- Holds a cable clamp on top of a traction motor's brake. The motor turns ±90° with the steered wheel, and its cables wind round the steering axis from this clamp.
- Datum: the axis, and the brake's top face.
- Brake: 130 mm in diameter, two M5 threads 12 mm deep at (0, ±47).
- Encoders of 58 mm diameter stand on the axis and rise 64 mm.
- Clamp: foot 32 x 16 mm, centred at (80, 0), 63 mm high. Its two M5 x 70 screws stand at x = 69 and 91.
- The cables pull with up to 50 N in any direction.
- Stay within 150 mm of the axis, where a servo motor stands.
- Dry, inside a closed bay. 120 a year.

The arm has to reach 80 mm out from two screws while leaving the encoders free. A flat plate does it without a bend: 6 mm S235, laser-cut and zinc plated.

It is a wedge, 112 mm across at the brake and 20 mm at its tip, 98 mm from the axis. A 66 mm cut-out leaves 4 mm round the encoders. The plate ends 8 mm behind the screws, so the cut-out is open at the back and leaves two horns, each with a 5.5 mm hole.

The horns are the weakest section, with 35 mm of net width at the screws. A pull of 50 N at the clamp's top, 104 mm away, gives 5,200 / 210 = 25 MPa.

The clamp's holes are tapped M5 in the plate. Its 70 mm screws pass 63 mm of clamp and use the full 6 mm of thread, so there are no loose nuts over a turning motor.

The part in CadQuery (millimetres):

```python
"""Clamp arm. Screwed to the top of the traction brake; it carries the steering head's cable clamp."""

import cadquery as cq

STAY_T = 6
COIL_R = 80
CLAMP = (32, 16, 63)
CLAMP_SCREWS = (-11, 11)
CLEAR = {3: 3.4, 4: 4.5, 5: 5.5, 6: 6.6, 8: 9, 10: 11, 12: 13.5, 16: 17.5}

BRAKE_CIRCLE = 94

arm = (
    cq.Workplane("XY")
    .polyline([(-8, -56), (10, -56), (COIL_R + CLAMP[0] / 2 + 2, -10), (COIL_R + CLAMP[0] / 2 + 2, 10), (10, 56), (-8, 56)])
    .close()
    .extrude(STAY_T)
    .faces(">Z").workplane(origin=(0, 0, 0))
    .hole(66)
    .faces(">Z").workplane(origin=(0, 0, 0))
    .pushPoints([(0, BRAKE_CIRCLE / 2), (0, -BRAKE_CIRCLE / 2)])
    .hole(CLEAR[5])
    .faces(">Z").workplane(origin=(0, 0, 0))
    .pushPoints([(COIL_R + u, 0) for u in CLAMP_SCREWS])
    .hole(5)
)

result = arm
```
